Inside a closed gear housing, an angle sensor stands upright beside a larger gear and is driven through a pinion on its shaft.

From the sensor's axis, at the housing's floor:
- The sensor's mounting face looks up at z 30. Its body below is 22 mm in diameter and 22 mm long. An M10 bush 8 mm long rises from the face and takes a nut 16 mm across flats and 5 mm high.
- The pinion turns above z 43.
- Two M4 threads in the floor, 33 mm to one side of the axis and 12 mm apart.
- Free width across that direction: 17 mm on one side of the axis, 16 mm on the other.
- Everything is fitted from above, and the gear mesh needs a little adjustment.
- Only light tooth forces; grease, no seawater. Ten a year.

A strip bent twice into a Z does this with no machining: foot, upright and shelf. The foot points away from the sensor, so a key reaches both screws straight from above. I cut it by laser from 2 mm 5052, which bends to a 2 mm inside radius without cracking.

The shelf's underside lies 30 mm above the floor, so the 22 mm body hangs 8 mm clear. The nut on top ends at 37 mm, 6 mm under the pinion. The upright stands 16 mm from the axis, 5 mm off the sensor's body.

At 26 mm wide the strip fits the gap with 3 to 4 mm to spare each side and supports the whole nut. The sensor's hole is 10.2 mm. The foot's holes are 4.5 mm, which lets the bracket shift about 0.25 mm each way to set the mesh before it is tightened.

The model, in CadQuery:

```python
"""Sensor bracket. It runs along y, with the potentiometer's hole on the z axis."""

import cadquery as cq

CASE_FLOOR = -63
POT_Z = -33
POT_HOLE = 10.2
BRACKET_T, BRACKET_W, BRACKET_R, BRACKET_XS, BRACKET_SCREWS = 2, 26, 2, (-42, -17, 14), [(-33, -6), (-33, 6)]
CLEAR = {3: 3.4, 4: 4.5, 5: 5.5, 6: 6.6, 8: 9, 10: 11, 12: 13}


def edge_at(y, z):
    """The edge across x whose middle is at this (y, z)."""
    return cq.selectors.NearestToPointSelector((0, y, z))


start, bend, end = BRACKET_XS
back, front = bend - BRACKET_T / 2, bend + BRACKET_T / 2
shelf = POT_Z - CASE_FLOOR
top = shelf + BRACKET_T

bracket = (
    cq.Workplane("YZ")
    .polyline([
        (start, 0), (front, 0), (front, shelf), (end, shelf),
        (end, top), (back, top), (back, BRACKET_T), (start, BRACKET_T),
    ])
    .close()
    .extrude(BRACKET_W / 2, both=True)
    .edges(edge_at(back, BRACKET_T) + edge_at(front, shelf))
    .fillet(BRACKET_R)
    .edges(edge_at(front, 0) + edge_at(back, top))
    .fillet(BRACKET_R + BRACKET_T)
)

bracket = (
    bracket
    .copyWorkplane(cq.Workplane("XY", origin=(0, 0, top)))
    .hole(POT_HOLE, BRACKET_T)
    .copyWorkplane(cq.Workplane("XY", origin=(0, 0, BRACKET_T)))
    .pushPoints([(y, x) for x, y in BRACKET_SCREWS])
    .hole(CLEAR[4], BRACKET_T)
)

result = bracket
```
